The floor of a six-rotor drone's body grips six arm roots from below, outdoors, where bare solder joints may touch it. From the midpoint of the middle motors (x across, y aft, mm), M3 arm bolts stand at (±20.4, -100.8), (±31.0, -37.1), (±17.5, -41.3), (±11.3, 30.0) and (±9.5, 15.8), post screws at (±29.3, -104.7), (±21.2, 23.9) and (±24, -159); the arms, 18, 19.4 and 19.2 mm wide and swept 23.5° forward, 17.2° and 58.5° back, are held out to (±33.7, -106.6), (±35.8, -35.7) and (±18.5, 30.5). Two 6 x 2 mm tabs enter at (±15, -155), a lens to be guarded reaches y -179, a 2 mm key must reach board screws on 30.5 x 30.5 and 35.5 x 61.5 mm round (0, -18.4), a landing brings 2.3 N m in at a middle arm, and 3,000 are needed a year.

The plate must insulate, stay flat under the arm roots and shrug off damp, so it is 2 mm FR4, drilled and routed like a circuit board without copper. No tool has to be paid for.

A body 53.4 mm wide swells into a lobe over each root, cut square to the arm, so that the whole width of the arm is gripped. Over the middle lobes it measures 77 mm. The nose widens to a 60 mm shelf that ends at y = -184.8, about 6 mm beyond the lens, and takes the knock before it.

All M3 holes are 3.2 mm, which also lets the 2 mm key through to the board screws. The tab slots have 0.3 mm of play, with corner reliefs in their long sides, so that the ends locate the tabs. Five 25 x 13 mm windows save weight along the centre line and leave bars 5.9 mm wide. A 20 mm hole gives access under the boards.

CAD program (build123d, mm):

```python
"""Belly plate."""

from build123d import *

PLATE_T = 2
INSIDE_R = 1  # inside corners of the outline; the windows have their own radii
SLOT_W = 2  # slots for ties and straps
RELIEF_D = 1.2  # corner reliefs of the tab slots
M3_HOLE = 3.2
FRONT_MOTOR, FRONT_SWEEP = (99, -135), -23.5
MIDDLE_MOTOR, MIDDLE_SWEEP = (151, 0), 17.2
REAR_MOTOR, REAR_SWEEP = (77, 126), 58.5
FRONT_HALF = 9
FRONT_BOLTS, FRONT_POST, FRONT_LOBE = [(-85.7, 0)], (-76, 0), -71.2
MIDDLE_HALF = 9.7
MIDDLE_BOLTS, MIDDLE_LOBE = [(-125.6, 0), (-139.8, 0)], -120.6
REAR_HALF = 9.6
REAR_BOLTS, REAR_POST, REAR_LOBE = [(-116.2, 5.8), (-129.2, 0)], (-116.2, -5.8), -112
BODY_HALF = 26.7
TAIL_Y = 32.2
MIDDLE_LOBE_Y = (-19.3, -58.3)
FRONT_LOBE_Y = (-88.8, -117.4)
FLARE_Y, SHELF_HALF = (-150.3, -157.3), 30
NOSE_Y, NOSE_R = -184.8, 3.5
NOSE_POST = (24, -159)
BOARD_Y = -18.4
BOARD_SQUARE = 30.5  # the standard M3 square of flight controllers and power boards
LONG_BOARD = (35.5, 61.5)
BOARD_ACCESS_D = 20
TAIL_WINDOW_Y, TAIL_WINDOW = 6, (25, 8, 3.5)
LADDER_Y, LADDER_PITCH, LADDER_COUNT, LADDER_WINDOW = -89.3, 18.9, 5, (25, 13, 3)
BELLY_SLOTS = [(14.2, -8.2, -28.2), (19, -61, -88), (17, -128.6, -150.8)]
NOSE_HOLE_Y, NOSE_HOLE_D = -143.7, 14.5
LEAD_WINDOW_Y, LEAD_WINDOW = -157.5, (19.6, 6.5, 3)
SHELF_SLOT_Y, SHELF_SLOT = -165, (21.5, 3)
SHELF_WINDOW_AT, SHELF_WINDOW = (14, -175.2), (20.8, 12, 4)
CAMERA_Y = -155
TAB_INNER_X, BELLY_TAB_W = 12, 6
TAB_PLAY = 0.3  # in its slot, both ways: room for the mask and for the scatter of sheet and router
FRONT, MIDDLE, REAR = (FRONT_MOTOR, FRONT_SWEEP), (MIDDLE_MOTOR, MIDDLE_SWEEP), (REAR_MOTOR, REAR_SWEEP)


def on_arm(arm, point):
    """Where a point of a right arm lies in the frame."""
    motor, sweep = arm
    place = Vector(motor) + Vector(point).rotate(Axis.Z, sweep)
    return place.X, place.Y


def both_sides(points):
    return [(side * x, y) for x, y in points for side in (1, -1)]


BOLTS = both_sides([on_arm(arm, bolt) for arm, bolts in ((FRONT, FRONT_BOLTS), (MIDDLE, MIDDLE_BOLTS), (REAR, REAR_BOLTS)) for bolt in bolts])
EAR_POSTS, TAIL_POSTS = both_sides([on_arm(FRONT, FRONT_POST)]), both_sides([on_arm(REAR, REAR_POST)])
BODY_POSTS = EAR_POSTS + TAIL_POSTS
NOSE_POSTS = both_sides([NOSE_POST])


def rounded(corners, radius=0):
    """A face through corners (x, y), rounded to radius; a third value is that corner's own radius."""
    with BuildSketch() as face:
        with BuildLine():
            FilletPolyline(*[c[:2] for c in corners], radius=[c[2] if len(c) > 2 else radius for c in corners], close=True)
        make_face()
    return face.sketch


def mirrored(side):
    """The corners of a plate's right side, then those of its left."""
    return [*side, *[(-x, y, *r) for x, y, *r in reversed(side)]]


def hollow_end(corner, y):
    """The disc that hollows a plate's end from corner to corner, as far as y in the middle."""
    rise = corner[1] - y
    radius = (corner[0] ** 2 + rise**2) / (2 * rise)
    with BuildSketch() as disc:
        with Locations((0, y + radius)):
            Circle(abs(radius))
    return disc.sketch


LOBES = [
    on_arm(REAR, (REAR_LOBE, REAR_HALF)),
    (BODY_HALF, on_arm(REAR, (REAR_LOBE, -REAR_HALF))[1]),
    (BODY_HALF, MIDDLE_LOBE_Y[0], INSIDE_R),
    on_arm(MIDDLE, (MIDDLE_LOBE, MIDDLE_HALF)),
    on_arm(MIDDLE, (MIDDLE_LOBE, -MIDDLE_HALF)),
    (BODY_HALF, MIDDLE_LOBE_Y[1], INSIDE_R),
    (BODY_HALF, FRONT_LOBE_Y[0], INSIDE_R),
    on_arm(FRONT, (FRONT_LOBE, FRONT_HALF)),
    on_arm(FRONT, (FRONT_LOBE, -FRONT_HALF)),
]


def flare(nose_y):
    return [(BODY_HALF, FLARE_Y[0], NOSE_R), (SHELF_HALF, FLARE_Y[1], NOSE_R), (SHELF_HALF, nose_y, NOSE_R)]


def stack_holes():
    """Holes for arm bolts, post screws and both board patterns.

    A board stands on the plate that clamps the arms from above. Its screws' heads lie between that plate and this one, and the 2 mm key reaches them through the holes here.
    """
    with BuildSketch() as holes:
        with Locations(*BOLTS, *BODY_POSTS):
            Circle(M3_HOLE / 2)
        with Locations((0, BOARD_Y)):
            for pattern in ((BOARD_SQUARE, BOARD_SQUARE), LONG_BOARD):
                with GridLocations(*pattern, 2, 2):
                    Circle(M3_HOLE / 2)
    return holes.sketch


def tab_places(tab_w, y):
    return both_sides([(TAB_INNER_X + tab_w / 2, y)])


def nose_openings(tab_w):
    """Openings at the nose: post holes, lead window, and tab slots. These are relieved in their long sides, so that their ends locate the tabs."""
    length, width = tab_w + TAB_PLAY, PLATE_T + TAB_PLAY
    with BuildSketch() as openings:
        with Locations(*NOSE_POSTS):
            Circle(M3_HOLE / 2)
        with Locations((0, LEAD_WINDOW_Y)):
            RectangleRounded(*LEAD_WINDOW)
        with Locations(*tab_places(tab_w, CAMERA_Y)):
            Rectangle(length, width)
            with GridLocations(length - RELIEF_D, width, 2, 2):
                Circle(RELIEF_D / 2)
    return openings.sketch


with BuildPart() as plate:
    with BuildSketch():
        add(rounded(mirrored([*LOBES, (BODY_HALF, FRONT_LOBE_Y[1], INSIDE_R), *flare(NOSE_Y)])))
        add(hollow_end(LOBES[0], TAIL_Y), mode=Mode.SUBTRACT)
    extrude(amount=PLATE_T)
    with BuildSketch():
        with Locations((0, TAIL_WINDOW_Y)):
            RectangleRounded(*TAIL_WINDOW)
        with Locations((0, BOARD_Y)):
            Circle(BOARD_ACCESS_D / 2)
        with Locations((0, LADDER_Y)), GridLocations(0, LADDER_PITCH, 1, LADDER_COUNT):
            RectangleRounded(*LADDER_WINDOW)
        for x, start, end in BELLY_SLOTS:
            with Locations(*both_sides([(x, (start + end) / 2)])):
                SlotOverall(start - end, SLOT_W, rotation=90)
        with Locations((0, NOSE_HOLE_Y)):
            Circle(NOSE_HOLE_D / 2)
        with Locations((0, SHELF_SLOT_Y)):
            SlotOverall(*SHELF_SLOT)
        with Locations(*both_sides([SHELF_WINDOW_AT])):
            RectangleRounded(*SHELF_WINDOW)
    extrude(amount=PLATE_T, mode=Mode.SUBTRACT)
    extrude(stack_holes(), PLATE_T, mode=Mode.SUBTRACT)
    extrude(nose_openings(BELLY_TAB_W), PLATE_T, mode=Mode.SUBTRACT)

result = plate.part
```
